We need 200,000 a year of the last gear in a toy's wheel drive. It turns with the wheel, but must slip on its coupling when a child twists the wheel with 0.09 N m. The coupling's flange is 13 mm across, and its upper face is zero: eight radial dogs stand on it, 2 mm wide and 0.6 mm high with 45° flanks, from 3.8 to 6.3 mm radius, round a 5.5 mm stem. An 11 N spring, 7.4 mm outside, presses on the gear's upper side at 2.9 mm. The driving pinion is acetal, with 10 teeth of module 0.6 and a shift of +0.35, 12.6 mm away and from −1.6 to 3.7 mm high. The case leaves a radius of 10.6 mm and a floor at −1.95 mm.

A centre distance of 12.6 mm with module 0.6 and a 10-tooth pinion gives 32 teeth, with a shift of −0.35 to suit the pinion. PA6 against the acetal pinion avoids running a plastic on itself.

At slip the teeth carry 0.09 / 0.0096 = 9.4 N. I make them 4.2 mm wide, from −1.3 to 2.9 mm, and let the rim hang down round the coupling's flange in a 13.4 mm recess. That gets the width without a taller case, and leaves a web of 2.8 mm in the middle.

The web's underside has eight recesses for the dogs, a little larger than they are, so the flanks seat before the faces touch. The web lies 0.1 mm above the flange, so when the coupling slips, the gear rises 0.5 mm to 3.4 mm, and the pinion still covers it. The bore is 5.64 mm, free on the stem. Everything draws along the axis in a plain two-part tool.

The model, in CadQuery:

```python
"""Axle gear. It turns freely on the stem of the wheel's clutch. The upper face of the clutch's flange, the brief's zero, lies at z = -5.7."""

import math
import cadquery as cq

SPUR_M = 0.6
WHEEL = 32
SHIFT = 0.35
BACKLASH = 0.12
AXLE_GEAR_Z = (-2.8, -5.6, -7)
WHEEL_CLUTCH_R = 6.5
WHEEL_CLUTCH_DOGS = (8, 3.8, 6.3, 2, 0.6)
WHEEL_CLUTCH_STEM = 5.5


def polar(r, angle):
    return r * math.cos(math.radians(angle)), r * math.sin(math.radians(angle))


def teeth(z, module, count, shift=0, backlash=0):
    """Involute teeth of 20 degrees, the first along x. Spur teeth have fully round roots."""
    pitch, angle = module * count / 2, math.radians(20)
    base, root, tip = pitch * math.cos(angle), pitch + module * (shift - 1.25), pitch + module * (shift + 1)
    roll = lambda a: math.tan(a) - a
    half = lambda r: math.degrees((math.pi / 2 + 2 * shift * math.tan(angle)) / count - backlash / 2 / pitch + roll(angle) - roll(math.acos(min(base / r, 1))))
    flank = [base, (2 * base + tip) / 3 + 0.1 * module, tip]
    outline = cq.Workplane("XY", origin=(0, 0, z)).moveTo(*polar(base, -half(base)))
    for k in range(count):
        a, b = 360 * k / count, 360 * (k + 1) / count
        up, down = ([polar(r, a + s * half(r)) for r in flank] for s in (-1, 1))
        outline = (
            outline.threePointArc(up[1], up[2])
            .lineTo(*down[2])
            .threePointArc(down[1], down[0])
            .threePointArc(polar(root, (a + b) / 2), polar(base, b - half(base)))
        )
    return outline.close()


def dogs(sizes, foot, grow=0):
    """A clutch's radial teeth, with flanks of 45 degrees."""
    count, inner, outer, wide, high = sizes
    half, high = wide / 2 + grow, high + 5 * grow
    dog = (
        cq.Workplane("YZ", origin=(inner - 6 * grow, 0, 0))
        .polyline([(s * (half - z), foot + z) for s, z in ((-1, 0), (1, 0), (1, high), (-1, high))])
        .close()
        .extrude(outer - inner + 10 * grow)
    )
    return [dog.rotate((0, 0, 0), (0, 0, 1), 360 * k / count) for k in range(count)]


top, web, low = AXLE_GEAR_Z
gear = teeth(low, SPUR_M, WHEEL, -SHIFT, BACKLASH).extrude(top - low)
gear = gear.cut(cq.Workplane("XY", origin=(0, 0, low)).circle(WHEEL_CLUTCH_R + 0.2).extrude(web - low))
for dog in dogs(WHEEL_CLUTCH_DOGS, web - 0.1, 0.03):
    gear = gear.cut(dog)
gear = gear.faces(">Z").workplane(origin=(0, 0, 0)).hole(WHEEL_CLUTCH_STEM + 0.14)

result = gear
```
